This is the link between a robot's forearm and its tilting hand; 300 a year. Datum: where the forearm axis (x, forward) crosses the tilt axis (y).

- Rear, x = -194: a reducer with a 76 mm recess, 8 deep, ten M8 screws on a 122 circle, and a 6 mm pin 61 above the axis.
- Shafts on x: bearing 40 x 62 x 12 at x = -184 to -172, seal 38 x 65 x 8 behind it, bearing 35 x 55 x 10 at -73 to -63. Bevel gears up to 64 mm across go in from the front with their shafts, and run in grease.
- Tilt reducer, y = 46: spigot 66, eight M10 on an 86 circle, a 6 mm pin at x = -43. Its bevel gear, 64 mm across, goes in with it along y.
- Opposite pivot, y = -42: pilot 40, four M4 on a 49 circle.
- Mastering gauge, from below: 6 mm holes at x = -184, y = 0 and at x = 0, y = 12.

The hand swings ±125°. It leaves 57 mm radius round the tilt axis, y = -44 to 48, and 41 mm round the forearm axis ahead of x = -110. Peak tilt torque is 1.5 kN m.

The swinging hand leaves little room, so the walls must be strong rather than thick. I choose ductile iron, sand cast with one cored passage along x and one along y, and machined at the seats.

The neck is 80 mm across, 1 mm inside the hand's path. Its weakest section is at the front bearing's bore, where 12.5 mm of wall is left. The peak torque puts 1.5 x 10⁶ / 39,000 = 38 MPa on it. The head is a drum of 54 mm radius, 3 mm clear of the hand, with its faces at y = 46 and -42.

The front is cut flat at x = 40 and left open, 68 mm clear, so that the bevel gears enter with their shafts. A bought 72 mm sealing cap closes it.

At the rear a flange of 148 mm takes the M8 threads, and a short spigot centres it in the reducer. The neck bearing and its seal go in from that end.

CAD program (CadQuery, mm):

```python
"""Wrist housing."""

import math
import cadquery as cq

STOCK = 3  # left on cast faces that are machined
LEAD = 0.8  # lead-in chamfer
SLIP = 0.03  # play of pilots and keyed hubs, h7 in H7; it comes off the shaft
PITCH = {3: 0.5, 4: 0.7, 5: 0.8, 6: 1, 8: 1.25, 10: 1.5, 12: 1.75, 16: 2}
TAP_DRILL = {3: 2.5, 4: 3.3, 5: 4.2, 6: 5, 8: 6.8, 10: 8.5, 12: 10.2, 16: 14}
FINE_CORD, FINE_GLAND = 1.5, (2, 1.2)  # an O-ring's cord, and its groove's width and depth, on the wrist's faces: squeezed 20 %
WAYS = {"+X": (1, 0, 0), "-X": (-1, 0, 0), "+Y": (0, 1, 0), "-Y": (0, -1, 0), "+Z": (0, 0, 1), "-Z": (0, 0, -1)}


def facing(way, x=0, y=0, z=0):
    """A plane through a point that looks along way. Its x is +X, or +Z on a plane that looks along X."""
    return cq.Plane((x, y, z), WAYS["+Z" if "X" in way else "+X"], WAYS[way])


def polar(radius, angle):
    return radius * math.cos(math.radians(angle)), radius * math.sin(math.radians(angle))


def ring_of(count, radius):
    """Evenly spaced points; they straddle the x axis."""
    return [polar(radius, 180 / count + k * 360 / count) for k in range(count)]


def mirrored(*points):
    """The points and their images across both axes."""
    return sorted({(a * u, b * v) for u, v in points for a in (1, -1) for b in (1, -1)})


# Bearings and seals: bore, outside diameter, width
B6907 = (35, 55, 10)
B6908 = (40, 62, 12)
END_CAP = (0, 72, 6.5)
NECK_SEAL = (38, 65, 8)
SMALL_DOWEL = (6, 12)
# The reducers' carriers: bolts, screw size, x of the dowel
R4_BOLTS, R4_SCREW, R4_DOWEL = ring_of(10, 61), 8, 61
R5_BOLTS, R5_SCREW, R5_DOWEL = mirrored(polar(43, 48), polar(43, 76)), 10, -43
PILOT = 5  # length of the small pilots
R4_RECESS = 76
R5_SPIGOT = 66
GREASE_PLUG = (10, 8)
ZERO_HOLE = (6, 8)
J4_FACE = -194  # from the wrist centre
WRIST_FLANGE, NECK_R, NECK_ROOT = (74, 22), 40, (52, -160, -125)
HEAD_R, HEAD_NEAR, HEAD_FAR, HEAD_FRONT = 54, -42, 46, 40
NECK_CORE, HEAD_CORE, HEAD_ROOM_BACK = 22, 34, -42
TUBE_BEVEL_HUB = (50, 63)
TRUNNION_PILOT = 40
TRUNNION_RING = 55
SPIGOT_X, NECK_RING_ROOM = J4_FACE - PILOT + 1, 6  # the wrist housing's rear end; between the neck's seal and bearing
REAR_SEAT_X = SPIGOT_X + NECK_SEAL[2]
REAR_SEAT_DEPTH = NECK_RING_ROOM + B6908[2]
WRIST_FACE = facing("-X", J4_FACE)
HEAD_FACE = facing("+Y", y=HEAD_FAR)
TRUNNION_FACE = facing("-Y", y=HEAD_NEAR)
TRUNNION_BOLTS = ring_of(4, 24.5)


def turned(section, on=cq.Plane.XY()):
    """Revolves a half section of points (radius, height) about the plane's normal."""
    half = cq.Plane(on.origin, on.xDir, -on.yDir)
    return cq.Workplane(half).polyline(section).close().revolve(360, (0, 0, 0), (0, 1, 0))


def seat(face, d, depth, lead=LEAD):
    """A machined round recess with a lead-in at its mouth."""
    mouth = [(d / 2 + lead, 0), (d / 2, -lead)] if lead else [(d / 2, 0)]
    return turned([(0, 0), *mouth, (d / 2, -depth), (0, -depth)], face)


def gland(face, radius, width, depth):
    """The groove of an O-ring in a face."""
    inner, outer = radius - width / 2, radius + width / 2
    return turned([(inner, 0), (outer, 0), (outer, -depth), (inner, -depth)], face)


def placed(tool, face, at):
    return cq.Workplane(face).pushPoints(at).eachpoint(lambda loc: tool.val().moved(loc), True)


def tapped(face, at, size, depth):
    """Blind threads; the tap drill goes deeper."""
    r, core = size / 2, TAP_DRILL[size] / 2
    drilled = depth + 2.5 * PITCH[size]
    tip = drilled + core * math.tan(math.radians(31))
    tool = turned([(0, 0.5), (r, 0.5), (r, -depth), (core, -depth), (core, -drilled), (0, -tip)])
    return placed(tool, face, at)


def reamed(face, at, d, depth):
    r, drilled = d / 2, depth + 1
    tip = drilled + r * math.tan(math.radians(31))
    return placed(turned([(0, 0.5), (r, 0.5), (r, -drilled), (0, -tip)]), face, at)


def through(face, at, d, depth):
    return cq.Workplane(face).workplane(offset=0.5).pushPoints(at).circle(d / 2).extrude(-depth - 0.5)


def wrist_body():
    (flange_r, flange_t), (root_r, root_x, neck_x) = WRIST_FLANGE, NECK_ROOT
    points = [
        (J4_FACE, 0),
        (J4_FACE, flange_r),
        (J4_FACE + flange_t - 2, flange_r),
        (J4_FACE + flange_t, root_r),
        (root_x, root_r - 2),
        (neck_x, NECK_R),
        (HEAD_FRONT - 1.5, NECK_R),
        (HEAD_FRONT, NECK_R - 1.5),
        (HEAD_FRONT, 0),
    ]
    section = cq.Sketch().polygon([*points, points[0]])
    for (x, r), radius in zip(points[2:6], (3, 3, 30, 60)):
        section = section.reset().vertices(cq.selectors.NearestToPointSelector((x, r, 0))).fillet(radius)
    neck = cq.Workplane("XY").placeSketch(section.reset()).revolve(360, (0, 0, 0), (1, 0, 0))
    head = cq.Workplane(TRUNNION_FACE).circle(HEAD_R).extrude(HEAD_NEAR - HEAD_FAR)
    return neck.union(head)


def wrist_room():
    neck = B6907[1] / 2 - STOCK
    room = turned(
        [
            (0, J4_FACE - 40),
            (NECK_CORE, J4_FACE - 40),
            (NECK_CORE, J4_FACE + 26),
            (neck, J4_FACE + 36),
            (neck, HEAD_ROOM_BACK - 1),
            (HEAD_CORE, HEAD_ROOM_BACK + 2),
            (HEAD_CORE, HEAD_R + 36),
            (0, HEAD_R + 36),
        ],
        facing("+X"),
    )
    return room.union(cq.Workplane(facing("+Y")).circle(R5_SPIGOT / 2 - STOCK).extrude(HEAD_FAR + 30))


spigot_r = (R4_RECESS - SLIP) / 2
spigot = turned(
    [(0, SPIGOT_X), (spigot_r - LEAD, SPIGOT_X), (spigot_r, SPIGOT_X + LEAD), (spigot_r, J4_FACE), (0, J4_FACE)],
    facing("+X"),
)
housing = wrist_body().union(spigot).cut(wrist_room())

# Seats
housing = (
    housing.cut(seat(facing("-X", SPIGOT_X), NECK_SEAL[1], NECK_SEAL[2]))
    .cut(seat(facing("-X", REAR_SEAT_X), B6908[1], REAR_SEAT_DEPTH, 0.5))
    .cut(seat(facing("-X", REAR_SEAT_X + REAR_SEAT_DEPTH), 53, 2, 0))  # before the inner ring
    .cut(seat(facing("+X", HEAD_R), 76, HEAD_R - HEAD_FRONT, 0))
    .cut(seat(facing("+X", HEAD_FRONT), END_CAP[1], END_CAP[2]))
    .cut(seat(facing("+X", HEAD_ROOM_BACK + 2), B6907[1], TUBE_BEVEL_HUB[1] + B6907[2] + HEAD_ROOM_BACK + 2, 0))
    .cut(seat(HEAD_FACE, R5_SPIGOT, 40))
    .cut(seat(TRUNNION_FACE, TRUNNION_PILOT, 16))
    .cut(gland(TRUNNION_FACE, (TRUNNION_RING + FINE_CORD) / 2, *FINE_GLAND))
)

# Screws and dowels of the joints' faces
dowel_d, dowel_length = SMALL_DOWEL
housing = (
    housing.cut(tapped(WRIST_FACE, R4_BOLTS, R4_SCREW, 13))
    .cut(tapped(HEAD_FACE, R5_BOLTS, R5_SCREW, 16.5))
    .cut(through(TRUNNION_FACE, TRUNNION_BOLTS, 4, 16))
    .cut(reamed(WRIST_FACE, [(R4_DOWEL, 0)], dowel_d - 0.02, dowel_length / 2))
    .cut(reamed(HEAD_FACE, [(R5_DOWEL, 0)], dowel_d - 0.02, dowel_length / 2))
)

# Holes for the pins of the mastering gauge
for face in (facing("-Z", x=J4_FACE + 10, z=-WRIST_FLANGE[0]), facing("-Z", y=12, z=-HEAD_R)):
    housing = housing.cut(reamed(face, [(0, 0)], *ZERO_HOLE))

# Grease ports: inlet and outlet
for face in (facing("-Z", y=-14, z=-HEAD_R), facing("+Z", y=-14, z=HEAD_R)):
    housing = housing.cut(through(face, [(0, 0)], GREASE_PLUG[0], HEAD_R - 27))

result = housing
```
